Between a bare earth bar and the first live bar of a busbar elbow, a separate layer of insulation backs up the live bar's own film.
- Earth bar: 60 mm high, outer face 11 mm inside the centre line on both legs; its outside bend radius at the 90° corner is 8 mm.
- Live bar: its film begins 10.5 mm inside the centre line, so 0.5 mm is free. The two are pressed together along the legs.
- Height available: 61.5 mm, centred on the bars.
- Ends: sealant fills the housing's mouth out to 265.5 mm from the crossing of the centre lines, and the layer must pass right through it.
- Temperature: about 105 °C at full load, 240 °C for a moment in a fault.
- Nothing else holds it, and it doesn't move.
- One per elbow, 2,000 a year.

Polyester film suits this place: it insulates in a thin layer, bears 105 °C all day and melts only near 255 °C. I use the whole 0.5 mm gap, so the layer is pressed flat and needs no glue.

The strip is 61 mm high. It stands 0.5 mm past each edge of the earth bar, where a burr or a short path round the edge would matter, and still fits the 61.5 mm available.

Each end stops 266 mm from the crossing, 0.5 mm beyond the sealant, so no gap is left inside it. That makes a plain strip about 507 mm long, die-cut.

Film this thick would spring back from a sharp corner and push the bars apart, so the bend is formed warm. Its inside radius is 8 mm, the same as the outside of the earth bar, and it lies on the copper all the way round.

The model, in FreeCAD:

```python
"""Inner liner."""

import FreeCAD as App
import Part
from FreeCAD import Vector
from math import sqrt

BAR_H, BAR_T, PE_T = 60, 5, 3
CORNER_R = 5  # inside every bar, so that the bars part in the corner and leave room for puckered film
FILM = 0.5  # two layers of 0.25 polyester, class B, unbroken from tip to tip
LINER_T, LINER_END = 0.5, 266  # beside the outer bars
PHASES = ["L1", "L2", "L3", "N"]
PITCH = BAR_T + 2 * FILM
STACK_W = PE_T + 2 * LINER_T + len(PHASES) * PITCH
STACK_H = BAR_H + 2 * FILM
STACK_Y = PE_T + (LINER_T - STACK_W) / 2
TURN_R = CORNER_R + PE_T + LINER_T / 2

near = STACK_Y - LINER_T / 2
far = STACK_Y + LINER_T / 2
turn = STACK_Y - TURN_R  # x and y of the bend's centre
near_mid = turn + (near - turn) / sqrt(2)
far_mid = turn + (far - turn) / sqrt(2)
z = -STACK_H / 2

# from x = -LINER_END round the corner to y = -LINER_END, and back
outline = Part.Wire([
    Part.LineSegment(Vector(-LINER_END, far, z), Vector(turn, far, z)).toShape(),
    Part.Arc(Vector(turn, far, z), Vector(far_mid, far_mid, z), Vector(far, turn, z)).toShape(),
    Part.LineSegment(Vector(far, turn, z), Vector(far, -LINER_END, z)).toShape(),
    Part.LineSegment(Vector(far, -LINER_END, z), Vector(near, -LINER_END, z)).toShape(),
    Part.LineSegment(Vector(near, -LINER_END, z), Vector(near, turn, z)).toShape(),
    Part.Arc(Vector(near, turn, z), Vector(near_mid, near_mid, z), Vector(turn, near, z)).toShape(),
    Part.LineSegment(Vector(turn, near, z), Vector(-LINER_END, near, z)).toShape(),
    Part.LineSegment(Vector(-LINER_END, near, z), Vector(-LINER_END, far, z)).toShape(),
])

result = Part.Face(outline).extrude(Vector(0, 0, STACK_H))
Part.show(result)
```
